A triangular track unit has its gears in a closed case, and this flat side of the case, forty a year, must keep mud out and pass its share of 211 N from the belt's supports to three fixed shafts. From the unit's centre, along three spokes 120° apart, the shafts stand at 89.06 mm with 18 mm necks and 22 mm shoulders that bear on this piece, and turning hubs of 32 mm, with lip seals reaching 40 mm, stand at 165.1 mm; a 36 mm hub turns in the middle inside a foam ring of 38 mm bore. The case wall is rounded to 28 mm about each outer hub; M4 screws pass at 145 mm along and 36 mm either side of each spoke, and midway between spokes at 76 and 102 mm and at 44 mm out, 4.5 mm to one side, with a 4 mm dowel 4.5 mm to the other. The belt's supports are 12 mm thick where the two sides of the case clamp them; at 110.82 mm out, midway between spokes, they widen to 33 mm in a straight shoulder that this piece must stay inside.

The piece is a lid, a seal face and a clamp at once, and all three want a flat sheet. I laser-cut it from 2 mm 5052 and anodise it black.

The outline is a triangle with corners of 28 mm radius about the outer hubs, so it ends flush with the case wall there. Its straight edges lie 110.56 mm from the centre, 0.26 mm short of the supports' shoulders, so the corners can't grow. The holes round the turning hubs are 34 mm, 1 mm clear all round, and the seal's 40 mm lip still lands on 3 mm of metal. The middle hole matches the foam ring at 38 mm. Round the fixed shafts the hole is only 18.2 mm, and the 22 mm shoulder covers it.

All fifteen screw holes are 5.4 mm. In one side of the case they take self-clinching M4 nuts; in the other the screws pass through and their 7.6 mm heads cover the holes. One blank therefore serves both sides. The dowel holes are 4.4 mm, because the case wall holds the pins.

CAD program (CadQuery, mm):

```python
"""Belt guide. One lies a millimetre off each face of the gears. The pair clamps the shoes, and with band, V-rings and hub gaskets makes a sealed gear case."""

import math
import cadquery as cq

DOWEL = (4, 10)
CLINCH = {3: (4.2, 6.3, 1.5), 4: (5.4, 7.9, 2)}  # self-clinching nuts: hole, body, height
PITCH = 32
SIDE_ROWS = 9
BELT_SLACK = 2  # on each side: the belt closes by hand, and stays free in frost and at its shortest
CENTRES = SIDE_ROWS * PITCH - BELT_SLACK  # from corner to corner
SPOKE = CENTRES / math.sqrt(3)
GUIDE_T = 2
GUIDE_R = 28
GUIDE_GAP = 1
CASE_BOSS = (145, 36, 5.5)
CASE_PIN = (44, 4.5)
SHOE_SCREWS = (76, 102)
MODULE = 2
SUN_Z = 33
CORNER_Z = 20
SUN_HUB = (36, 24)
IDLER_R = (SPOKE + MODULE * (SUN_Z - CORNER_Z) / 2) / 2
POST_NECK = 18
SPROCKET_HUB = (32, 20.7)
GUIDE_PLAY = 0.2


def both_sides(spots):
    return [(x, way * y) for x, y in spots for way in (1, -1)]


def turned(spots, angles):
    """The spots, turned about the centre by each of the angles."""
    turns = [(math.cos(math.radians(a)), math.sin(math.radians(a))) for a in angles]
    return [(x * c - y * s, x * s + y * c) for c, s in turns for x, y in spots]


SPOKES = (0, 120, 240)
IDLER_SPOTS, CORNER_SPOTS = (turned([(r, 0)], SPOKES) for r in (IDLER_R, SPOKE))
SHOE_ANGLES = [a + 60 for a in SPOKES]
CASE_DOWELS, VALLEY_SPOTS = (turned([(CASE_PIN[0], way * CASE_PIN[1])], SHOE_ANGLES) for way in (1, -1))
CASE_SPOTS = VALLEY_SPOTS + turned(both_sides([CASE_BOSS[:2]]), SPOKES)
GUIDE_SPOTS = CASE_SPOTS + turned([(out, 0) for out in SHOE_SCREWS], SHOE_ANGLES)

guide = (
    cq.Workplane("XY")
    .polygon(3, 2 * SPOKE)
    .offset2D(GUIDE_R)
    .extrude(GUIDE_T)
    .faces(">Z")
    .workplane(origin=(0, 0, 0))
    .hole(SUN_HUB[0] + 2 * GUIDE_GAP)
    .pushPoints(IDLER_SPOTS)
    .hole(POST_NECK + GUIDE_PLAY)
    .pushPoints(CORNER_SPOTS)
    .hole(SPROCKET_HUB[0] + 2 * GUIDE_GAP)
    .pushPoints(GUIDE_SPOTS)
    .hole(CLINCH[4][0])
    .pushPoints(CASE_DOWELS)
    .hole(DOWEL[0] + 2 * GUIDE_PLAY)
)

result = guide
```
